A long guide rail on a router table needs support between its end posts. This part stands on a 40 mm wide steel frame member and holds up a flat steel plate, 28 mm across the rail and 66 mm along it, whose underside is 89 mm above the member. The plate has a 4 mm vent hole through its middle. Two M5 bolts with 10 mm washers are tightened from below that plate, 23 mm to either side of its middle along the rail. The rail passes down up to 170 N, and up to 130 N sideways at 110 mm above the member. The frame is welded and painted, and works in wood dust. We need 48 a year.

The part is a short column, so I saw it from 20 x 20 mm square tube with 2 mm walls, 89 mm long. S235 welds to the member below and the plate above, and is painted with them.

The sideways force decides the section. It bends the foot with 130 x 110 = 14,300 N mm, which gives about 20 MPa, and the top moves about 0.03 mm. The 170 N downward adds little more than 1 MPa.

A 20 mm tube leaves 10 mm of the member free on each side for the weld, and 4 mm under the plate's long edges. Along the rail its face is 8 mm from the bolts' washers, which leaves room to turn the bolts. Square ends are enough, because the rail is levelled above the plate. The tube needs no vent of its own for welding, because the plate's hole opens into it.

CAD program (build123d, mm):

```python
"""Rail prop."""

from build123d import *

UP = (0, 0, 1)
RIGHT = (1, 0, 0)
BACK = (0, 1, 0)
STANDING = (Align.CENTER, Align.CENTER, Align.MIN)
PITCH = {2: 0.4, 3: 0.5, 4: 0.7, 5: 0.8, 6: 1, 8: 1.25, 12: 1.75}
BED_T = 15
BED_TOP = 450
FRAME_TOP = BED_TOP - BED_T
TUBE_R = 3
WALL = 2
STEEL = 4
RAIL_LOW = 530
PACKING = 2
POST_TOP = RAIL_LOW - PACKING - STEEL
PROP = 20
PROP_L = POST_TOP - FRAME_TOP


def frame(origin, z=UP, x=None):
    """A place with its z and x directions."""
    return Plane(origin=origin, z_dir=z, x_dir=x or (BACK if z[0] else RIGHT)).location


def core_depth(hole):
    """A blind thread's core is drilled three pitches deeper than it is tapped."""
    return hole.depth + (3 * PITCH[hole.d] if hole.kind == "tap" else 0)


def drill(holes):
    """Cuts a list of holes into the part being built."""
    for hole in holes:
        with Locations(frame(hole.at, hole.way)):
            Cylinder(hole.d / 2, hole.depth, align=STANDING, mode=Mode.SUBTRACT)
            if hole.blind:
                core = (hole.d - (PITCH[hole.d] if hole.kind == "tap" else 0)) / 2
                Cylinder(core, core_depth(hole), align=STANDING, mode=Mode.SUBTRACT)
                with Locations((0, 0, core_depth(hole))):
                    Cone(core, 0, 0.6 * core, align=STANDING, mode=Mode.SUBTRACT)
            if hole.sink:
                Cone(hole.sink / 2, hole.d / 2, (hole.sink - hole.d) / 2, align=STANDING, mode=Mode.SUBTRACT)
            if hole.counter:
                Cylinder(hole.counter[0] / 2, hole.counter[1], align=STANDING, mode=Mode.SUBTRACT)


RAIL_PROP = (PROP, PROP, PROP_L, [])


def tube(w, h, length, holes):
    with BuildPart() as part:
        with BuildSketch():
            RectangleRounded(w, h, TUBE_R)
            RectangleRounded(w - 2 * WALL, h - 2 * WALL, TUBE_R - WALL, mode=Mode.SUBTRACT)
        extrude(amount=length)
        drill(holes)
    return part.part


result = tube(*RAIL_PROP)
```
